Design the block that holds the upper ends of two vertical 8 mm guide rods. Measure x from midway between the rods and y forward from the steel web behind them. The rods stand at x = ±19, y = 25. The web is 2 mm thick and drilled for M4 at x = -20 and 29 and for a 3 mm dowel at x = -10, all at one height. Its right flange comes forward past the rods, with its inner face at x = 37; a 6 mm hole in it, at the same height and y = 25, lets a hex key through.

A belt passes the block vertically in two runs, between x = 0.8 and 22.2, y = 4 to 10. A 3 mm pin on the carriage rises through the block at x = 6.5, y = 25, into an optical fork on top; the fork's M2 screws are at x = -3.5, y = 21 and 29. Carriage parts sweep everything beyond y = 33.

At the top of its travel the carriage pushes up on the block round the right rod, with 38 N. The rods must not slip. One per machine, 200 machines a year.

The rods' spacing is set here, so both holes are reamed in one piece of 6061, milled 12 mm thick. Its front face is at y = 32, 1 mm short of the swept space, and leaves 3 mm in front of the rods.

The belt needs a way through: a window open to the web, from x = -2 to 24.5 and 13 mm deep. It clears the belt by 2.3 mm or more at the sides and 3 mm in front. The bridge left before it is 19 mm deep. The pin gets a 5 mm hole.

M4 screws enter from behind the web, into threads 10 mm deep, and the dowel sets the position. The end stop's 38 N at 25 mm, over the 6 mm from screw to block edge, gives under 160 N of screw tension. An M4 set screw from each end grips its rod.

CAD program (build123d, mm):

```python
"""Rod block. Here y runs back, toward the web, whose face lies at y = 55: a point 25 forward of the web is at y = 30. z = 0 is the underside."""

import math
from collections import namedtuple
from build123d import *

UP, DOWN, BACK, FRONT, RIGHT, LEFT = (0, 0, 1), (0, 0, -1), (0, 1, 0), (0, -1, 0), (1, 0, 0), (-1, 0, 0)
PITCH = {2: 0.4, 2.5: 0.45, 3: 0.5, 4: 0.7, 5: 0.8, 6: 1, 6.35: 25.4 / 28}
LEAD_IN = 0.3
PRESS = 0.03
WEB_Y = 55
ROD_X = 19
ROD_Y = 30
ROD_D = 8
HOME_PIN = (6.5, ROD_Y)
TOP_T = 12
TOP_X = (-29, 34)
TOP_FRONT = 23
TOP_SCREWS, TOP_DOWEL, BELT_WINDOW = (-20, 29), -10, (-2, 24.5, 42)
FORK_SCREWS = [(-4, -10), (4, -10)]


def outline(corners):
    """A face through corners (x, y) or (x, y, radius)."""
    spots, bends = [Vector(c[0], c[1]) for c in corners], []
    for k, c in enumerate(corners):
        p, r = spots[k], c[2] if len(c) > 2 else 0
        a, b = (spots[k - 1] - p).normalized(), (spots[(k + 1) % len(spots)] - p).normalized()
        half = math.acos(max(-1, min(1, a.dot(b)))) / 2
        bends.append((p + a * (r / math.tan(half)), p + (a + b).normalized() * (r / math.sin(half) - r), p + b * (r / math.tan(half))) if r else (p,))
    edges = []
    for here, there in zip(bends, bends[1:] + bends[:1]):
        if len(here) == 3:
            edges.append(Edge.make_three_point_arc(*here))
        if (there[0] - here[-1]).length > 1e-6:
            edges.append(Edge.make_line(here[-1], there[0]))
    face = Face(Wire(edges))
    return face if face.normal_at().Z > 0 else -face


def half_section(profile):
    return Plane.XZ * outline(profile)


def facing(at, way):
    """The place at this point whose z points that way."""
    return Location(Plane(at, x_dir=BACK if abs(way[0]) > 0.99 else RIGHT if abs(way[0]) < 1e-9 else UP, z_dir=way))


Holes = namedtuple("Holes", "kind d points along depth through mouth")


def drilled(d, points, along, depth, through=True):
    return Holes("drill", d, points, along, depth, through, 0)


def reamed(d, points, along, depth, through=True):
    return Holes("ream", d, points, along, depth, through, d + 2 * LEAD_IN)


def pressed(d, points, along, depth, through=True):
    """Reamed undersize, for a pin or bushing of this diameter."""
    return reamed(d - PRESS, points, along, depth, through)


def tapped(m, points, along, depth, through=False):
    return Holes("tap", m, points, along, depth, through, 0)


def pilot(h):
    """Diameter and full depth of the drill that goes ahead of a tap, reamer or boring head."""
    if h.kind == "bore":
        return h.d - 0.5, h.depth
    if h.kind == "tap":
        return round((h.d - PITCH[h.d]) * 20 + 0.01) / 20, h.depth + (0 if h.through else 2 * PITCH[h.d])
    return (round((h.d - 0.2) * 20) / 20, h.depth + (0 if h.through else 0.6)) if h.kind == "ream" else (h.d, h.depth)


def cut_holes(*groups):
    """Sinks these holes into the part that is being built."""
    for h in groups:
        core, deep = pilot(h)
        mouth = [(0, 0.2), (h.mouth / 2, 0.2), (h.mouth / 2, 0), (h.d / 2, (h.d - h.mouth) / 2)] if h.mouth else [(0, 0.2), (h.d / 2, 0.2)]
        end = [(h.d / 2, -h.depth), (core / 2, -h.depth), (core / 2, -deep), (0, -deep)] if deep > h.depth else [(h.d / 2, -h.depth), (0, -h.depth)]
        tool = Solid.revolve(half_section(mouth + end), 360, Axis.Z)
        add([facing(p, tuple(-Vector(h.along))) * tool for p in h.points], mode=Mode.SUBTRACT)


def at_z(points, z):
    return [(x, y, z) for x, y in points]


HOME_FORK = Pos(*HOME_PIN, TOP_T) * Rot(0, 0, -90)
TOP_HOLES = {"rods": reamed(ROD_D, at_z([(-ROD_X, ROD_Y), (ROD_X, ROD_Y)], TOP_T), DOWN, TOP_T),
             "flag": drilled(5, [(*HOME_PIN, TOP_T)], DOWN, TOP_T),
             "fork": tapped(2, [tuple((HOME_FORK * Pos(*p)).position) for p in FORK_SCREWS], DOWN, 5),
             "screws": tapped(4, [(x, WEB_Y, TOP_T / 2) for x in TOP_SCREWS], FRONT, 10),
             "dowel": pressed(3, [(TOP_DOWEL, WEB_Y, TOP_T / 2)], FRONT, 6, False),
             "left set screw": tapped(4, [(TOP_X[0], ROD_Y, TOP_T / 2)], RIGHT, -TOP_X[0] - ROD_X - 3, True),
             "right set screw": tapped(4, [(TOP_X[1], ROD_Y, TOP_T / 2)], LEFT, TOP_X[1] - ROD_X - 3, True)}

x0, x1, y = BELT_WINDOW
with BuildPart() as block:
    extrude(outline([(TOP_X[0], TOP_FRONT, 3), (TOP_X[1], TOP_FRONT, 3), (TOP_X[1], WEB_Y), (x1, WEB_Y), (x1, y, 3.5), (x0, y, 3.5), (x0, WEB_Y), (TOP_X[0], WEB_Y)]), TOP_T)
    cut_holes(*TOP_HOLES.values())

result = block.part
```
